This disc bolts a gripper to a robot's wrist. Datum: centre of its underside; the robot is above.

- Robot patterns: four M5 on a 31.5 mm circle, four M6 on 40 mm and four M6 on 50 mm, all at 45 degrees. The locating pins are 5, 6 and 6 mm, at 270, 90 and 0 degrees on those circles.
- M6 x 12 screws go in from below and need at least 6 mm of robot thread.
- A centring ring presses into the robot side with a foot 20.04 mm wide and 3 mm high.
- A 10 mm rod with a 1 mm flat facing -45 degrees ends in the underside. An M5 x 14 screw from above holds it, with a head 8.5 x 5 mm that must not stand out of the disc.
- A rod clamp hangs on two M5 screws at x = ±16 mm.
- Before the ring is in, a straight 4 mm key must pass at radius 16 mm, at -45 and 135 degrees.
- A jam loads the disc with 7.8 N m.

All three bolt patterns lie on the same 45 degree lines, so four radial slots replace twelve holes. They are 6.6 mm wide and run between radii 15.75 and 25 mm. Two of them also let the 4 mm key through at radius 16 mm.

A wider slot, 10.5 mm, sinks the screw heads 6.5 mm into the underside. That leaves 5.5 mm of metal, so an M6 x 12 enters the robot by 6.5 mm. Each circle has its own reamed pin hole.

The middle sets the 12 mm thickness: a 3 mm pocket that clocks the rod by its flat, a 4 mm web, and a 5 mm recess for the rod's screw. The ring's 20 mm seat is 3.5 mm deep, so the ring's foot can't touch bottom.

The disc is turned from 6061 at 63 mm, which cuts the ring's seat true to the outside. Slots and holes follow on the mill, and the disc is anodised.

CAD program (CadQuery, mm):

```python
"""Flange disc."""

import math
import cadquery as cq

PLATE_EDGE = 0.3
CLAMP_PCD = 32
PILOT_DEEP, PILOT_R, RECESS_D, RECESS_DEEP = 3, 2, 13, 5  # the pocket that clocks the rod by its flat, and the recess for its screw
ROD_D = 10
ROD_FLAT_DEEP = 1
ROD_FLAT_ANGLE = -45
M5_CLEAR = 5.5
M6_CLEAR = 6.6
DISC_D, DISC_T, DISC_EDGE = 63, 12, 0.5
ROBOT_FLANGES = [(31.5, 5, 270), (40, 6, 90), (50, 6, 0)]  # bolt circle, its locating pin, the pin's angle
ROBOT_SCREW_ANGLE, ROBOT_SEAT_W, ROBOT_SEAT_DEEP = 45, 10.5, 6.5  # four counterbored slots, clear of the clamp, serve all three circles
PIN_PRESS = 0.02
RING_SEAT_D = 20
RING_SEAT_DEEP = 3.5
ROBOT_CIRCLE = ROBOT_FLANGES[-1][0]  # the flange that ring, pin and screws are fitted for
ROBOT_SLOT_FROM, ROBOT_SLOT_TO = ROBOT_FLANGES[0][0] / 2, ROBOT_CIRCLE / 2


def polar(radius, degrees):
    return radius * math.cos(math.radians(degrees)), radius * math.sin(math.radians(degrees))


def pilot_pocket():
    """The pocket for the rod's end: three walls touch the round, and the fourth the flat."""
    return (
        cq.Workplane("XY")
        .center(-ROD_FLAT_DEEP / 2, 0)
        .rect(ROD_D - ROD_FLAT_DEEP, ROD_D)
        .extrude(PILOT_DEEP)
        .edges("|Z")
        .fillet(PILOT_R)
        .rotate((0, 0, 0), (0, 0, 1), ROD_FLAT_ANGLE)
    )


disc = cq.Workplane("XY").circle(DISC_D / 2).extrude(DISC_T).edges("%CIRCLE").chamfer(DISC_EDGE)

disc = disc.cut(pilot_pocket())
pocket_rim = cq.selectors.BoxSelector((-ROD_D, -ROD_D, -1), (ROD_D, ROD_D, 1), boundingbox=True)
disc = disc.faces("<Z").edges(pocket_rim).chamfer(PLATE_EDGE)

disc = disc.faces(">Z").workplane().cboreHole(M5_CLEAR, RECESS_D, RECESS_DEEP)
disc = disc.faces(">Z").workplane().hole(RING_SEAT_D, RING_SEAT_DEEP)  # H7
disc = disc.faces(">Z").edges(cq.selectors.RadiusNthSelector(0)).chamfer(PLATE_EDGE)

disc = disc.faces(">Z").workplane().rarray(CLAMP_PCD, 1, 2, 1).hole(5)  # M5

for width, deep in ((M6_CLEAR, DISC_T), (ROBOT_SEAT_W, ROBOT_SEAT_DEEP)):
    slots = (
        cq.Workplane("XY")
        .polarArray((ROBOT_SLOT_FROM + ROBOT_SLOT_TO) / 2, ROBOT_SCREW_ANGLE, 360, 4)
        .slot2D(ROBOT_SLOT_TO - ROBOT_SLOT_FROM + width, width)
        .extrude(deep)
    )
    disc = disc.cut(slots)

for circle, pin, angle in ROBOT_FLANGES:
    underside = cq.Plane(origin=(*polar(circle / 2, angle), 0), xDir=(1, 0, 0), normal=(0, 0, -1))
    disc = (
        disc.copyWorkplane(cq.Workplane(underside))
        .pushPoints([(0, 0)])
        .cskHole(pin - PIN_PRESS, pin + 2 * PLATE_EDGE, 90)  # reamed
    )

result = disc
```
